Design the longitudinal member that joins the front and rear cross-members of a spraying drone's frame; we need 8,000 a year. Datum: its centre, y rearward, z up.

- Cross-members: their faces cross the centreline at y = ±156.5 and both lean 9.5 degrees forward at the top. Each has four M4 clearance holes at x = ±9, z = ±12.
- Above, at z = 22: the tank's shoulder rests along it. One M5 stop at y = -124.6 and two M4 for the battery well's flange at y = 98 and 116, all at x = 0.
- Below, at z = -22: leg sockets, M5 at y = -112, -82, 62 and 92.
- Outer flank, at 13 from the centreline: arm rests, M4 pairs at y = -96 ±7, z = -12 and y = 96 ±7, z = 12.
- Inside, the tank's wall stands 14.5 from the centreline, and the battery well's ribs 13.5.
- An 8 mm cable bundle runs through from end to end.

At full thrust each end sees 37 N m of bending. Spray and fertiliser reach it.

Almost everything here is a screw position along one straight line, so the section should supply the metal for all the threads. I extrude it in 6063-T6, saw both ends to the same 9.5 degree lean and drill it in a jig.

The box is 26 x 44 mm with 1.5 mm walls. Four lands run its full length at x = ±9, z = ±12. At the ends they take the M4 screws; along the flanks the same lands give the rests' screws 7 mm of thread. A rib under the top and another over the bottom make 5.5 mm for the stop, well and leg screws. The space between the lands passes the cable.

Bending is mild: 37 N m / 4,200 mm³ is about 9 MPa. The interfaces set the size, not strength.

The rests' holes are tapped in both flanks, so one beam fits either side. They break through the lands, and the four on the inside get no rest, so left open they would let spray in to the cable: at assembly an M4 x 6 nylon grub screw closes each, sunk flush to clear the tank and the well. Nothing in a through hole tightens it, so it is set in neutral-cure silicone sealant.

Anodising protects it, threads included: they are tapped first and not masked, because bare aluminium under stainless screws corrodes in fertiliser.

CAD program (CadQuery, mm):

```python
"""Beam."""

from math import cos, radians, tan
import cadquery as cq

UP, DOWN = (0, 0, 1), (0, 0, -1)
SIDES = (1, -1)
PITCH = {4: 0.7, 5: 0.8}


def slope(angle):
    return tan(radians(angle))


def four(x, y):
    return [(x, y), (-x, y), (-x, -y), (x, -y)]


def mirrored(half):
    return [*half, *[(-x, y) for x, y in reversed(half)]]


HINGE_Y = 195
LEAN = 9.5              # degrees: the cross-members' faces lean forward at the top
WEB_Y = -38
BEAM_X, BEAM_W, BEAM_H, BEAM_WALL = 125, 26, 44, 1.5
BEAM_HALF = HINGE_Y + WEB_Y / cos(radians(LEAN))
PORTS = four(9, 12)
REST_Y = 96
REST_Z = 12
REST_SCREWS = [(7 * s, 0) for s in SIDES]
SKID_Y = -10
SOCKET_SCREWS = (102, 72)
TANK_Y = -28
TANK_LENGTH = 176
TANK_STOP_Y = TANK_Y - TANK_LENGTH / 2 - 8.6
BATTERY_Y = 107
WELL_SCREWS = four(BEAM_X, 9)


def tapped(at, along, d, depth):
    """A tapped hole, with the run-out and the point of its drill."""
    r = (d - PITCH[d]) / 2
    tip = depth + 2 * PITCH[d]
    profile = [(0, -1), (d / 2, -1), (d / 2, depth), (r, depth), (r, tip), (0, tip + 0.6 * r)]
    tool = cq.Workplane("XZ").polyline(profile).close().revolve(360, (0, 0, 0), (0, 1, 0))
    return tool.val().moved(cq.Location(cq.Plane(origin=at, normal=along)))


BEAM_BORES = [
    *[((u, s * BEAM_HALF - w * slope(LEAN), w), (0, -s, 0), 4, 14) for s in SIDES for u, w in PORTS],
    *[((0, SKID_Y + s * y, -BEAM_H / 2), UP, 5, 8) for s in SIDES for y in SOCKET_SCREWS],
    *[((0, BATTERY_Y + y, BEAM_H / 2), DOWN, 4, 8) for x, y in WELL_SCREWS if x > 0],
    ((0, TANK_STOP_Y, BEAM_H / 2), DOWN, 5, 8),
    *[((flank * BEAM_W / 2, s * REST_Y + u, s * REST_Z), (-flank, 0, 0), 4, 9) for flank in SIDES for s in SIDES for u, _ in REST_SCREWS]]    # it fits either side; nylon grub screws close the four inside


def beam_section(reach):
    """A box with four screw lands, and a rib above and below for tapped holes."""
    x, z = BEAM_W / 2 - BEAM_WALL, BEAM_H / 2 - BEAM_WALL
    quarter = [(x, 8.6, 0.6), (5.8, 8.6, 2.5), (5.8, 15.4, 2.5), (x, 15.4, 0.6), (x, z, 1.5), (4, z, 0.6), (4, 16.5, 1)]
    corners = mirrored([*[(a, -b) for a, b, _ in reversed(quarter)], *[(a, b) for a, b, _ in quarter]])
    room = cq.Workplane("XZ", origin=(0, reach, 0)).polyline(corners).close().extrude(2 * reach)
    for radius in (2.5, 1.5, 1, 0.6):
        spots = [(a, b) for a, b, r in quarter if r == radius]
        room = (
            room.edges("|Y")
            .filter(lambda e: any(
                abs(abs(e.Center().x) - a) < 0.01 and abs(abs(e.Center().z) - b) < 0.01 for a, b in spots))
            .fillet(radius)
        )
    return cq.Workplane().box(BEAM_W, 2 * reach, BEAM_H).edges("|Y").fillet(3).cut(room)


lean = 30 * slope(LEAN)
ends = (
    cq.Workplane("YZ", origin=(-20, 0, 0))
    .polyline([(-BEAM_HALF + lean, -30), (BEAM_HALF + lean, -30), (BEAM_HALF - lean, 30), (-BEAM_HALF - lean, 30)])
    .close()
    .extrude(40)
)
beam = beam_section(BEAM_HALF + 10).intersect(ends)
for at, along, d, depth in BEAM_BORES:
    beam = beam.cut(cq.Workplane(obj=tapped(at, along, d, depth)))

result = beam
```
